Design the housing that joins a robot's upper arm to its elbow drive; 50 a year. The datum is the point where the joint's axis crosses the arm's. The arm's tube ends in a spigot 81 across and 25 long, whose shoulder lies 88 from the datum. It has six M5 threads 17 in from there and one locating pin of 4. The drive slides in along the joint's axis from the open end, 60 below the datum. Its flange, 110 across, bears on a face at 41 below, with eight M4 screws on a 102 circle. A pin of 4 on that circle, opposite the tube, locates it, and a lip seal 111 across is pressed in after it. Its motor can behind that is 91.9 across. A board of 100, notched where the cap's screws stand, goes in from the other end, which a 116 mm cap closes with three M3 screws on a 103 circle. The cap's seam crosses the joint's axis 45 above the datum. Cores of 3.2 pass beside the can into the tube. The drive's peak torque is 157 N m.

Two crossing hollow barrels with bosses inside would mean milling away most of a block. Sand casting in A356 gives the shape over one core, and its pattern pays at 50 a year. Only the fits, the cap's seam and the holes are machined.

The barrel is 116 across, like the cap, with cast walls of 4. That leaves 8 mm beside the motor can for the cores. A ledge 14 thick carries the drive. It is bored to 92 to centre the can, and its M4 threads are blind.

The side branch is 102 across. With a wall of 4.5 it takes 157 N m at about 5 MPa, so casting sets the wall and not strength. Round the socket it swells to 105, which leaves 12 mm of metal for countersunk M5 heads. A notch in the rim finds the tube's pin. The cap's seam slants by 15° and is highest on the branch's side.

The model, in build123d:

```python
"""Elbow housing."""

import functools
import math
from typing import NamedTuple
from build123d import *

TIGHT = 0.02
CABLE_BEND = 3.1  # bend radius of a cable, in diameters
PITCH = {2.5: 0.45, 3: 0.5, 4: 0.7, 5: 0.8, 6: 1, 8: 1.25, 12: 1.75}
CLEAR = {2.5: 2.9, 3: 3.4, 4: 4.5, 5: 5.5, 6: 6.6, 8: 9}
SUNK_HEAD = 2.24  # ISO 10642: head diameter over thread diameter
SINK = 0.3  # countersunk heads lie so far under the surface
CAP_SLANT = 15
CAP_ANGLES = (180, 60, -60)
WALL = 4
BRAKE_FLANGE = 1.5
STANDOFF_L = 15
BOARD_T = 1.6
RING_T = 3
RING_GAP = 1.3
SIGNAL_D = 2.4
POLE_W, TRACK_OFFSET = 1.28, 1.8  # of the encoder rings: a pole of the master track, and how far that lies outside the chip's middle
SHIM_T = 0.8  # under the motor's encoder ring: peeled from 1.5 until the ring stands 0.4 under its chip, measured from the standoffs
OUTPUT_RING_T = 5
SADDLE_Y = -37
NOTCH_W = 4.05
NOTCH_L = 5
CREASE_Z, CREASE_SLANT, CREASE_W, CREASE_PROUD, CREASE_END = -21, 22, 1.6, 0.4, 10  # low on the shoulder's housing, which isn't built here; the elbow's crease shares CREASE_W and CREASE_PROUD
ELBOW_CREASE_Z, ELBOW_CREASE_END = -32, 43  # square round the elbow's housing, up to its branch
SOCKET_ANGLES = tuple(range(30, 360, 60))  # of the screws round a socket, which lie flush and are painted over


class Joint:
    """The sizes of one joint. z runs along its axis to the cap, from where the branch's axis (+x) meets it."""

    def __init__(self, **sizes):
        vars(self).update(sizes)
        self.face = self.mouth - self.seam  # where the next link begins
        self.seat = self.mouth + self.recess + self.flange_t  # the reducer's flange lies on the can's here
        self.ledge = self.seat + self.can_flange
        self.output = self.seat - self.output_h
        self.hub_face = self.output - self.hub_t
        self.spigot_l = self.face - self.hub_face
        self.socket_screw_at = self.spigot_l - self.hub_t / 2
        self.gear_end = self.seat + self.gear_l
        self.input = self.gear_end + 3
        self.rotor_z = self.input + self.shaft_flange
        self.stack_z = self.rotor_z + 2
        self.can_floor = self.stack_z + self.stack + self.winding + 2
        self.can_top = self.can_floor + self.can_end
        self.board_z = self.can_top + BRAKE_FLANGE + STANDOFF_L
        self.motor_ring_z = self.board_z - RING_GAP - RING_T
        self.shim_z = self.motor_ring_z - SHIM_T
        self.board_top = self.board_z + BOARD_T
        self.output_ring_z = self.board_top + RING_GAP
        self.tube_top = self.output_ring_z + OUTPUT_RING_T + 0.5
        self.track_r = self.pole_pairs * POLE_W / math.pi - TRACK_OFFSET  # where the encoder chips stand
        self.ribbon_t = max(self.core_d, SIGNAL_D)
        self.carrier_top = round(self.tube_top + (CABLE_BEND - 0.5) * self.ribbon_t, 1)
        self.recess_d = self.flange_d + 1
        self.seal_z = self.mouth + self.recess  # the seal stops on the reducer's flange
        self.harness_r = (self.can_d + self.d) / 4 - WALL / 2  # between can and housing
        self.collar_d = self.flange_d - 0.2


LARGE = Joint(
    name="Large", d=116, mouth=-60, seam=3, top=74, cap_z=45, cap_pcd=103, cap_m=3, post_d=8, pin_angle=60,
    # strain wave reducer size 25
    recess=6, flange_d=110, flange_t=9, flange_pcd=102, flange_n=8, flange_m=4, flange_screw=16, gear_d=85, gear_l=22, output_d=76, output_h=21,
    output_pcd=57, output_n=8, output_m=5, output_screw=12, input_d=48, input_bore=29, input_pcd=40, input_m=3, input_screw=16, dowel_d=4, dowel_l=16,
    # frameless motor 85 x 27 in its can
    stator_d=85, stack=27, winding=5.5, gap_d=63, rotor_bore=51, rim=2.2, can_d=92, can_flange=4, can_end=9, ledge_t=14, amps=16, brake_ohms=380,
    lead_r=36, lead_out=40, lead_angle=227, lead_d=4.5, motor_plug=(14, 6, 6),
    # rotor shaft, bearing 6805, brake and encoder rings
    shaft_flange=4, shaft_flange_d=55, shaft_grip=11, shaft_bore=19, bearing=(25, 37, 7), inner_ring_d=28.8, brake_bore=24, brake_flats=22.6, brake_d=62, brake_flange_d=88,
    ring_bore=22, ring_d=56, pole_pairs=64, saddle=True,
    # board, cable tube and power cores of 2.5 mm2
    standoff_pcd=80, board_d=100, board_hole=18, tube_d=17.462, tube_bore=12.7, journal_d=16, tube_seat=15, core_d=3.2, power_plug=(10, 5, 6), loop=(32, -22), carrier_screw=10,
    sockets={"axis power": (-41, -9), "axis signal": (-32, 14), "branch power": (33.5, 13), "branch signal": (27, 25), "motor": (0, SADDLE_Y - 7.5), "brake": (36, -8), "wrists": (-35, 3)},
    # hub and its seal
    hub_t=10, spigot_d=100, land_d=104, seal_w=4, socket_m=5, socket_screw=16, socket_thread=11.5,
)


class Branch(NamedTuple):
    """The side branch of a housing: its outline (x, radius), its blend into the barrel, and the socket in its end."""
    outline: tuple
    blend: float
    socket_d: float
    socket_l: float
    screw_m: float
    screw_at: float  # from the end
    screw_r: float  # of the surface there
    pin_angle: float
    angles: tuple = SOCKET_ANGLES

    @property
    def length(self):
        return self.outline[-1][0]


UPPER_SPIGOT_D = 81
UPPER_SPIGOT_L = 25
SHOULDER_BRANCH = Branch(((0, 56), (72, 56)), 3, LARGE.spigot_d, LARGE.spigot_l + 0.5, LARGE.socket_m, LARGE.socket_screw_at, 56, LARGE.pin_angle)
ELBOW_BRANCH = Branch(((0, 51), (63, 51), (64.5, 52.5), (77, 52.5), (88, 44.5)), 4, UPPER_SPIGOT_D, UPPER_SPIGOT_L, 5, 17, 52.5, LARGE.pin_angle)
UP = (0, 0, 1)
DOWN = (0, 0, -1)
REAR = (1, 0, 0)
ON = (Align.CENTER, Align.CENTER, Align.MIN)
UNDER = (Align.CENTER, Align.CENTER, Align.MAX)


def polar(r, angle):
    return r * math.cos(math.radians(angle)), r * math.sin(math.radians(angle))


def at(x, y, z, way=UP):
    """A place whose z points along way."""
    return Location(Plane((x, y, z), z_dir=way))


def circle_of(pcd, n, z, way=UP, start=0):
    return [at(*polar(pcd / 2, start + 360 * k / n), z, way) for k in range(n)]


def radially(r, z, angles=SOCKET_ANGLES):
    return [at(*polar(r, a), z, (*polar(1, a), 0)) for a in angles]


def chamfered(points):
    """The corners of an outline; a third number at a corner chamfers it."""
    corners = []
    for before, p, after in zip(points[-1:] + points[:-1], points, points[1:] + points[:1]):
        if len(p) == 2:
            corners.append(p)
            continue
        for q in (before, after):
            part = p[2] / math.dist(p[:2], q[:2])
            corners.append((p[0] + (q[0] - p[0]) * part, p[1] + (q[1] - p[1]) * part))
    return corners


def outline(points, plane=Plane.XZ, radius=0):
    """A sketch through these corners; on XZ they are (radius, z), ready to revolve."""
    with BuildSketch(plane) as sketch:
        with BuildLine():
            Polyline(*chamfered(list(points)), close=True)
        make_face()
        if radius:
            fillet(sketch.vertices(), radius)
    return sketch.sketch


def rod(d, z0, z1, mode=Mode.ADD):
    with Locations((0, 0, z0)):
        Cylinder(d / 2, z1 - z0, align=ON, mode=mode)


def block(x0, x1, y0, y1, z0, z1, mode=Mode.ADD):
    with Locations(((x0 + x1) / 2, (y0 + y1) / 2, z0)):
        Box(x1 - x0, y1 - y0, z1 - z0, align=ON, mode=mode)


class Holes(NamedTuple):
    """Like holes. Each place is a mouth, with z pointing out of it."""
    places: list
    d: float
    depth: float
    kind: str = "drill"  # drill, ream, tap, or flat for a counterbore
    blind: bool = False
    sink: float = 0  # diameter of a countersink at the mouth
    flare: float = 4  # how far its cone goes on above the mouth


def countersunk(places, m, depth):
    return Holes(places, CLEAR[m], depth, sink=SUNK_HEAD * m + 2 * SINK)


def tapped(places, m, depth, blind=False):
    return Holes(places, m, depth, "tap", blind)


def drill(*groups):
    """Cuts groups of holes in the part that is being built. The core hole goes two pitches past a blind thread, and 1 past a blind fit."""
    for g in groups:
        with Locations(*g.places):
            rod(g.d, -g.depth, 1, Mode.SUBTRACT)
            if g.kind == "tap" and g.blind:
                rod(g.d - PITCH[g.d], -g.depth - 2 * PITCH[g.d], 0, Mode.SUBTRACT)
            if g.kind == "ream" and g.blind:
                rod(g.d - 0.2, -g.depth - 1, 0, Mode.SUBTRACT)
                with Locations((0, 0, -g.depth - 1)):
                    Cone(0.1, g.d / 2 - 0.1, 0.3 * (g.d - 0.4), align=UNDER, mode=Mode.SUBTRACT)
            if g.sink:
                with Locations((0, 0, g.flare)):
                    Cone(g.d / 2 - 0.2, g.sink / 2 + g.flare, (g.sink - g.d) / 2 + g.flare + 0.2, align=UNDER, mode=Mode.SUBTRACT)


def flange_screws(s, z):
    return circle_of(s.flange_pcd, s.flange_n, z, DOWN, 180 / s.flange_n)


def flange_dowel(s, z):
    """Clocks reducer and can in the housing."""
    return at(-s.flange_pcd / 2, 0, z, DOWN)


def cap_plane(s, above=0):
    """The slanted seam of the cap, highest at the branch."""
    return Plane(Pos(0, 0, s.cap_z) * Rot(0, -CAP_SLANT, 0)).offset(above)


def cap_posts(s):
    """Where the cap's posts stand on the housing's bosses."""
    spots = [polar(s.cap_pcd / 2, a) for a in CAP_ANGLES]
    return [at(x, y, round(s.cap_z + x * math.tan(math.radians(CAP_SLANT)) - 3)) for x, y in spots]


def socket_of(branch):
    """The mouth of a branch's socket: z points out of it."""
    return Location(Plane((branch.length, 0, 0), x_dir=UP, z_dir=REAR))


def socket_screws(branch, socket):
    return [socket * p for p in radially(branch.screw_r, -branch.screw_at, branch.angles)]


def socket_holes(branch, socket):
    return countersunk(socket_screws(branch, socket), branch.screw_m, branch.screw_r - branch.socket_d / 2 + 0.5)


def cut_notch(branch, socket):
    """For the pin that clocks the spigot."""
    with Locations(socket * Rot(0, 0, branch.pin_angle)):
        block(branch.socket_d / 2 - 1, branch.screw_r + 3, -NOTCH_W / 2, NOTCH_W / 2, -NOTCH_L, 1, Mode.SUBTRACT)


def socket_profile(branch):
    r = branch.socket_d / 2
    return [(0, -branch.socket_l), (r, -branch.socket_l), (r, -0.5), (r + 0.5, 0), (0, 0)]


def crease(s, z, slant, end):
    with BuildPart() as bead:
        rod(s.d + 2 * CREASE_PROUD, s.mouth, 0)
        with Locations(Pos(0, 0, z) * Rot(0, -slant, 0)):
            block(-s.d, end, -s.d, s.d, -CREASE_W / 2, CREASE_W / 2, Mode.INTERSECT)
    return bead.part


@functools.cache
def housing_skin(s, branch):
    """Barrel and branch, blended, before the cap's seam is cut."""
    with BuildPart() as skin:
        with Locations((0, 0, s.mouth)):
            Cylinder(s.d / 2, s.top - s.mouth, align=ON, rotation=(0, 0, 180))
        revolve(outline([(0, 0), *[(x, -r) for x, r in branch.outline], (branch.length, 0)]), Axis.X)
        fillet(skin.edges().filter_by(GeomType.BSPLINE), branch.blend)
        if branch is SHOULDER_BRANCH:
            add(crease(s, CREASE_Z, CREASE_SLANT, CREASE_END))
        if branch is ELBOW_BRANCH:
            add(crease(s, ELBOW_CREASE_Z, 0, ELBOW_CREASE_END))
    return skin.part


@functools.cache
def housing_room(s, branch):
    """The cored hollow, above the ledge that carries the drive."""
    floor, shoulder, neck = s.ledge + s.ledge_t, branch.length - branch.socket_l, branch.socket_d / 2 - 3.5
    (x0, r0), (x1, r1) = branch.outline[:2]
    inside = lambda x: r0 + (r1 - r0) * (x - x0) / (x1 - x0) - WALL - 0.5
    with BuildPart() as barrel:
        with Locations((0, 0, floor)):
            Cylinder(s.d / 2 - WALL, s.top - floor, align=ON, rotation=(0, 0, 180))
        fillet(barrel.edges().group_by(Axis.Z)[0], 3)
    with BuildPart() as boss:  # for a screw of the cap
        with BuildSketch(Plane.XY.offset(-4 * s.cap_m - 3)):
            SlotCenterPoint((0.5, 0), (1, 0), s.post_d - 0.4)
        extrude(amount=s.top)
        fillet(boss.edges().group_by(Axis.Z)[0], 2)
    with BuildPart() as room:
        revolve(outline([(0, 0), (0, -inside(0)), (shoulder - 10, -inside(shoulder - 10)), (shoulder - 3, -neck), (branch.length, -neck), (branch.length, 0)]), Axis.X)
        block(-1, shoulder + 2, -s.d, s.d, -s.d, floor + 3.5, Mode.SUBTRACT)
        add(barrel.part)
        with Locations(*[Pos(post.position) * Rot(0, 0, angle) for post, angle in zip(cap_posts(s), CAP_ANGLES)]):
            add(boss.part, mode=Mode.SUBTRACT)
    return room.part


def housing_holes(s):
    spot_faces = Holes([p * Pos(0, 0, 5) for p in cap_posts(s)], s.post_d + 0.4, 5, "flat", True)
    dowel = Holes([flange_dowel(s, s.ledge)], s.dowel_d - TIGHT, s.dowel_l - s.hub_t, "ream", True)
    return [tapped(flange_screws(s, s.ledge), s.flange_m, s.ledge_t - 3 * PITCH[s.flange_m] - 2, True), dowel, spot_faces, tapped(cap_posts(s), s.cap_m, 2.5 * s.cap_m, True)]


def housing_bore(s):
    recess, pilot = s.recess_d / 2, s.can_d / 2
    return [(0, s.mouth), (recess + 0.7, s.mouth), (recess, s.mouth + 0.7), (recess, s.ledge), (pilot + 0.7, s.ledge), (pilot, s.ledge + 0.7), (pilot, s.ledge + s.ledge_t + 1), (0, s.ledge + s.ledge_t + 1)]


s = LARGE
branch = ELBOW_BRANCH

socket = socket_of(branch)
with BuildPart() as casting:
    add(housing_skin(s, branch))
    add(housing_room(s, branch), mode=Mode.SUBTRACT)
    split(bisect_by=cap_plane(s), keep=Keep.BOTTOM)
    revolve(outline(housing_bore(s)), Axis.Z, mode=Mode.SUBTRACT)
    revolve(outline(socket_profile(branch), Plane(socket * Rot(90, 0, 0))), Axis.X, mode=Mode.SUBTRACT)
    cut_notch(branch, socket)
    drill(*housing_holes(s), socket_holes(branch, socket))

result = casting.part
```
